Please design the support that carries a small display board in front of a larger carrier board. Four of them stand at the display's corners, so we need 8,000 a year.

Take the carrier's front face as zero. The carrier reaches back to -1.6 mm; the display board must lie from +5.0 to +6.6 mm. Each board has a plated, grounded 2.5 mm hole on the support's axis. The support must also lead static from the display to the carrier's ground.

The supports go into the bare carrier, which later passes a solder wave. The display is then lowered over all four at once; position errors add up to 0.19 mm at a hole.

When a cable is plugged into the carrier, one support sees up to 225 N mm of bending at the carrier and 75 N mm at the display. The air is dry, 0 to 50 °C.

Height and squareness matter most, so the post is turned from brass rod with both shoulders cut in one chucking, 5 mm apart. The 3 mm body overlaps each 2.5 mm hole by 0.25 mm all round when centred.

At the display a 2 mm pin leaves 0.25 mm of radial play, more than the 0.19 mm of errors, and solder fills it. The pin is 2.2 mm long, so 0.6 mm stands proud for the solder to grip. A 0.2 mm chamfer leads it in.

At the carrier the post must stay put through the wave. A 2.4 mm shank passes the hole, and its drilled end is rolled into a 3.2 mm rim. The 0.9 mm of tube behind the board holds about 2 mm³, which is what the 0.35 mm rim needs.

The drill point stops 0.9 mm below the shoulder, so the most bent section is solid: 225 / 1.357 = 166 MPa, against about 300 at yield. The pin sees 75 / 0.785 = 96 MPa. Tin plating keeps both ends easy to solder.

The model, in build123d:

```python
"""Display post. The shoulder and the rolled rim grip the carrier between them; the display lies on the other shoulder."""

from math import radians, tan
from build123d import *

ON = (Align.CENTER, Align.CENTER, Align.MIN)
UNDER = (Align.CENTER, Align.CENTER, Align.MAX)
BOARD_T = 1.6
POST_D, POST_L = 3, 5
POST_PIN_D, POST_PIN_L, POST_CHAMFER = 2, 2.2, 0.2  # the pin that is soldered into the display
SHANK_D = 2.4
SHANK_L = 2.5
SHANK_CHAMFER = 0.1
HOLLOW_D, HOLLOW_L, DRILL_POINT, RIM_D, RIM_T = 1.7, 1.1, 118, 3.2, 0.35  # its hollow end and the rim rolled from it
HOLLOW_TIP = HOLLOW_D / 2 / tan(radians(DRILL_POINT / 2))
swaged = True

with BuildPart() as post:
    Cylinder(POST_PIN_D / 2, POST_L + POST_PIN_L, align=ON)
    chamfer(post.edges().sort_by(Axis.Z)[-1], POST_CHAMFER)
    Cylinder(POST_D / 2, POST_L, align=ON)
    Cylinder(SHANK_D / 2, BOARD_T if swaged else SHANK_L, align=UNDER)
    if swaged:
        with Locations((0, 0, -BOARD_T)):
            Cylinder(RIM_D / 2, RIM_T, align=UNDER)
    chamfer(post.edges().sort_by(Axis.Z)[0], SHANK_CHAMFER)
    with Locations((0, 0, HOLLOW_L - SHANK_L)):
        Cylinder(HOLLOW_D / 2, HOLLOW_L, align=UNDER, mode=Mode.SUBTRACT)
        Cone(HOLLOW_D / 2, 0, HOLLOW_TIP, align=ON, mode=Mode.SUBTRACT)

result = post.part
```
